- Link between a robot's elbow axis and its forearm roll axis. 120 a year, indoors.
- Datum: elbow axis; x to the hand, y along the axis, z up. It swings between cheeks 75 mm apart.
- Elbow reducer, from -y: output face at y = -12, pilot 50 mm, eight M5 and two 5 mm pins on a 38 mm circle; its 58 mm nose needs room.
- Seal carrier on the same side: 80 mm spigot, sixteen M2.5 on 94 mm.
- Support bearing 52 mm x 7, from y = 35 to 28. Cables enter through it.
- Roll drive, from the front, axis at z = 13: flange seat x = 142, pilot 51 mm, eight M3 on 58 mm. Its tail, 46 mm in diameter, reaches back to x = 48, and a 16 mm bush in it to x = 43.5.
- The forearm starts at x = 152.
- On the web's cable side: an M4 thread for the earth terminal at x = -4, z = -8, and an M3 thread for a cable clip's post at x = 12.5, z = 0.25.
- In the face at y = 35: two 3 mm gauge-pin holes, 5 mm deep, at x = 35.94, z = 20.75 for the elbow's zero and at x = 128, z = 13 for the roll axis's.
- Loads: 82 N m peak at the elbow; 24 N m bending at the roll flange at rest, some 500 N m in a stop blow; 12 kN on top or underside 64 mm out when a stop is hit.

Reducer and cables come from opposite sides, so the barrel is two rooms with one web between them. The web takes the reducer's output, with 8 mm under the screw heads. Each room opens to its own side, which lets a sand core form it.

The body is 70 mm wide and leaves 2.5 mm to each cheek. The barrel has a radius of 52 mm, enough for the seal carrier's screws. The nose narrows to a 36 mm radius at x = 150, round the roll drive's flange.

Bending hardly loads the nose: even the 500 N m of a stop blow, on a 70 x 72 mm box with 5 mm walls, is about 18 MPa. The walls are as thick as they are for casting, so A356 in sand suits 120 a year better than milling out a solid block.

Only the wall that a stop blow lands on is sized by its load. The square hollow round the roll drive starts at x = 76 (`TUNNEL` in the program), beyond the blow, and the 49 mm round hole for the drive's tail runs on to it. That leaves about 10 mm on the underside, below the cable room, and 13.5 mm on top. As a plate held at its edges, the thinner wall sees some 120 MPa with 12 kN (1.0 F/t², as the cable room there is long and narrow, 58 x 33 mm), and A356-T6 yields at about 165 MPa. A square hollow from x = 51, 60 x 67 mm, would leave only 6.4 mm on the underside and 7.6 mm on top, where 0.84 F/t² gives about 250 and 175 MPa. Its corner would also come within 1.6 mm of the seal carrier's seat; the round hole stays 6.5 mm away.

The sides have 1.5° of draft, and machined faces carry 2 mm of stock. The roll drive's pilot is bored 24 mm long. The seats are milled from both sides and the front.

The model, in CadQuery:

```python
"""Elbow housing."""

import math
import cadquery as cq

J4_RISE = 13  # the forearm's line lies above J3
ELBOW_NOSE = 150
DRAFT = 1.5
STOCK = 2  # on cast faces that are machined
LEAD_IN = 0.5
RETAINER = 0.03  # play of a ring that is set with retaining compound
MASTER_PIN, MASTER_DEPTH = 3, 5  # a gauge pin through two links finds a joint's zero
PITCH = {2: 0.4, 2.5: 0.45, 3: 0.5, 4: 0.7, 5: 0.8, 6: 1, 10: 1.5}
CLEAR = {2: 2.4, 2.5: 2.9, 3: 3.4, 4: 4.5, 5: 5.5, 6: 6.6}
ELBOW_R, ELBOW_HALF, ELBOW_EDGE, ELBOW_WALL = 52, 35, 6, 5
NOSE_R, NOSE_CONE = 36, 16
ELBOW_BELLY, ELBOW_BLEND = -24, 30
ELBOW_RIDGE, RIDGE_H = (-6, 50), 2  # the top starts with a step on the barrel, and runs out toward the nose
ELBOW_ROOM_R, TUNNEL, CAP_ROOM = 45, (76, 118), (45.5, 49)  # the tunnel starts beyond the walls that a stop blow lands on, 64 from the axis
RING_T = 4
RING_PCD = 94
RING_SPIGOT = 80
RING_DEPTH = 6

# The reducers: diameters and z as (diameter, z), bolts as (circle, count, thread, length, grip)
R3_FRONT, R3_OUT, R3_OUT_BOLTS = 58, (50, 32), (38, 8, 5, 16, 8)
R4_OD, R4_FLANGE, R4_REAR, R4_BOLTS = 64, 8, 51, (58, 8, 3, 10, 4)
PILOT = 2  # an output enters its link this far
S3_BEARING = (40, 52, 7)

J3_SEAT = 44
J4_SEAT = ELBOW_NOSE - R4_FLANGE
J3_FACE = R3_OUT[1] - J3_SEAT
J3_WEB = (J3_FACE - PILOT, J3_FACE + R3_OUT_BOLTS[4])
CLIP_REACH = 5.5
ELBOW_CLIP = ((12.5, 10.5), 9.5, 0)
ELBOW_EARTH = (-4, -8)


def polar(r, degrees, about=(0, 0)):
    return about[0] + r * math.cos(math.radians(degrees)), about[1] + r * math.sin(math.radians(degrees))


def touch(point, centre, r, hand):
    """Where a line from the point touches the circle; hand 1 is anticlockwise from the point, seen from the centre."""
    dx, dy = point[0] - centre[0], point[1] - centre[1]
    return polar(r, math.degrees(math.atan2(dy, dx) + hand * math.acos(r / math.hypot(dx, dy))), centre)


# Workplanes that look into the part
def from_near(y):
    return cq.Workplane("ZX", origin=(0, y, 0))


def from_far(y):
    return cq.Workplane("XZ", origin=(0, y, 0))


def from_front(x):
    return cq.Workplane("ZY", origin=(x, 0, J4_RISE))


def tapped(mouth, m, length, grip):
    thread = round(length - grip + 1.5 * PITCH[m] + 0.1, 1)
    drilled = round(thread + 1.5 * PITCH[m] + 0.2, 1)
    return mouth.circle(m / 2).extrude(thread).union(mouth.circle((m - PITCH[m]) / 2).extrude(drilled))


def bored(mouth, d, depth, fit=False):
    """Flat-bottomed round seats. A fit is finished to H7 and has a lead-in."""
    seat = mouth.circle(d / 2).extrude(depth)
    if fit:
        cone = cq.Solid.makeCone(d / 2 + LEAD_IN, d / 2, LEAD_IN)
        seat = seat.union(mouth.eachpoint(lambda place: cone.moved(place), True))
    return seat


def rounded_room(x, y, z, r):
    return (
        cq.Workplane("XY", origin=(x[0], y[0], z[0]))
        .box(x[1] - x[0], y[1] - y[0], z[1] - z[0], centered=False)
        .edges()
        .fillet(r)
    )


def turned_room(profile, r=3):
    """A core about the Y axis from (radius, y) corners, rounded at those between its two ends."""
    y0, y1 = profile[0][1], profile[-1][1]
    half = (
        cq.Sketch()
        .polygon([(0, y0), *profile, (0, y1), (0, y0)])
        .vertices(cq.selectors.BoxSelector((1, y0 + 0.1, -1), (100, y1 - 0.1, 1)))
        .fillet(r)
    )
    return cq.Workplane("XY").placeSketch(half).revolve(360, (0, 0, 0), (0, 1, 0))


def elbow_skin():
    end = ELBOW_NOSE + 20
    top = (end, J4_RISE + NOSE_R + 0.5)
    bottom = (end, J4_RISE - NOSE_R - 0.5)

    # the belly's line is blended into the barrel
    slope = math.atan2(bottom[1] - ELBOW_BELLY, end - 20)
    drop = 20 * math.sin(slope) - ELBOW_BELLY * math.cos(slope)  # from the axis to the line
    blend = math.degrees(slope - math.asin((drop + ELBOW_BLEND) / (ELBOW_R + ELBOW_BLEND)))
    centre = polar(ELBOW_R + ELBOW_BLEND, blend)
    on_line = math.degrees(slope) + 90

    slab = (
        cq.Workplane("XZ")
        .moveTo(*touch(top, (0, 0), ELBOW_R, 1))
        .threePointArc((-ELBOW_R, 0), polar(ELBOW_R, blend))
        .threePointArc(polar(ELBOW_BLEND, (blend + 180 + on_line) / 2, centre), polar(ELBOW_BLEND, on_line, centre))
        .lineTo(*bottom)
        .lineTo(*top)
        .close()
        .extrude(ELBOW_HALF, taper=DRAFT)
        .faces("<Y")
        .edges()
        .fillet(ELBOW_EDGE)
        .mirror("XZ", union=True)
    )

    step, run_out = ELBOW_RIDGE
    ridge = (
        cq.Workplane("XZ")
        .polyline([(step, ELBOW_ROOM_R), (run_out, ELBOW_ROOM_R), (run_out, ELBOW_R - 1), (step, ELBOW_R + RIDGE_H)])
        .close()
        .extrude(ELBOW_HALF - ELBOW_EDGE - 1, both=True, taper=DRAFT)
    )

    # all but the corners that fall away where the square link meets the round seam
    nose_cone = (
        cq.Workplane("XY", origin=(0, 0, J4_RISE))
        .polyline([
            (ELBOW_NOSE, 0), (ELBOW_NOSE, NOSE_R), (ELBOW_NOSE - NOSE_CONE, NOSE_R + 13),
            (ELBOW_NOSE - 60, 90), (ELBOW_NOSE - 300, 90), (ELBOW_NOSE - 300, 0),
        ])
        .close()
        .revolve(360, (0, 0, 0), (1, 0, 0))
    )
    return slab.union(ridge).intersect(nose_cone)


def elbow_rooms():
    half, deep = ELBOW_HALF - ELBOW_WALL, NOSE_R - ELBOW_WALL - 0.5
    near_r, far_r = RING_SPIGOT / 2 - STOCK, S3_BEARING[1] / 2 - 4
    near_floor, far_floor = J3_WEB[0] - STOCK, J3_WEB[1] + STOCK
    ahead = cq.Workplane("YZ", origin=(0, 0, J4_RISE))
    return [
        turned_room([(near_r, -ELBOW_HALF - 1), (near_r, near_floor - 3), (near_r - 3, near_floor)], 2.5),
        turned_room([(ELBOW_ROOM_R - 3, far_floor), (ELBOW_ROOM_R, far_floor + 3),
                     (ELBOW_ROOM_R, ELBOW_HALF - 10), (far_r, ELBOW_HALF - 10), (far_r, ELBOW_HALF + 1)], 2.5),
        rounded_room(TUNNEL, (-half, half), (J4_RISE - deep, J4_RISE + deep), 4),
        rounded_room((28, TUNNEL[0] + 10), (-10, ELBOW_HALF - 12), (J4_RISE - CAP_ROOM[1] / 2 - 2, J4_RISE + 16), 3),
        ahead.workplane(offset=CAP_ROOM[0]).circle(CAP_ROOM[1] / 2).extrude(TUNNEL[0] + 1 - CAP_ROOM[0]),
        ahead.workplane(offset=TUNNEL[1] - 1).circle(R4_REAR / 2 - STOCK).extrude(ELBOW_NOSE + STOCK + 1 - TUNNEL[1]),
    ]


housing = elbow_skin()
for room in elbow_rooms():
    housing = housing.cut(room)

ring_face = RING_T - ELBOW_HALF
near_seats = [
    bored(from_near(-ELBOW_HALF), 2 * ELBOW_R + 1, RING_T),
    bored(from_near(ring_face), RING_SPIGOT, RING_DEPTH + 1, True),
    bored(from_near(J3_WEB[0] - STOCK), R3_FRONT + 3, STOCK),
    bored(from_near(J3_WEB[0]), R3_OUT[0], PILOT, True),
]
# the bearing's seat in the link, and the way through it to the heads of the output screws
far_seats = [
    bored(from_far(ELBOW_HALF), S3_BEARING[1] - 3.5, ELBOW_HALF - J3_WEB[1]),
    bored(from_far(ELBOW_HALF), S3_BEARING[1] + RETAINER, S3_BEARING[2], True),
]
front_seats = [
    bored(from_front(ELBOW_NOSE), R4_OD + 0.5, R4_FLANGE),
    bored(from_front(J4_SEAT), R4_REAR, J4_SEAT - TUNNEL[1], True),
]
master_holes = [
    bored(from_far(ELBOW_HALF).pushPoints([at]), MASTER_PIN, MASTER_DEPTH, True)
    for at in (polar(41.5, 30), (128, J4_RISE))
]

# two spring pins stand among the output screws
pcd, count, m, length, grip = R3_OUT_BOLTS
places = [polar(pcd / 2, 360 * k / (count + 2)) for k in range(count + 2)]
pins = [p for k, p in enumerate(places) if k % (count // 2 + 1) == 0]
screws = [p for k, p in enumerate(places) if k % (count // 2 + 1)]
web = from_far(J3_WEB[1])
output_holes = [
    web.pushPoints(pins).circle(m / 2).extrude(length + 0.5),
    web.pushPoints(screws).circle(CLEAR[m] / 2).extrude(grip + 1),
]

# the clip's post and the earth screw are reached through the stub axle
(clip_x, clip_z), clip_d, _ = ELBOW_CLIP
post = (clip_x, clip_z - clip_d / 2 - CLIP_REACH)
threads = [
    tapped(from_near(ring_face).polarArray(RING_PCD / 2, 0, 360, 16), 2.5, 6, 1.3),
    tapped(from_front(J4_SEAT).polarArray(R4_BOLTS[0] / 2, 0, 360, R4_BOLTS[1]), *R4_BOLTS[2:]),
    web.pushPoints([post]).circle(3 / 2).extrude(grip),
    web.pushPoints([ELBOW_EARTH]).circle(4 / 2).extrude(grip),
]

for tool in near_seats + far_seats + front_seats + master_holes + output_holes + threads:
    housing = housing.cut(tool)

result = housing
```
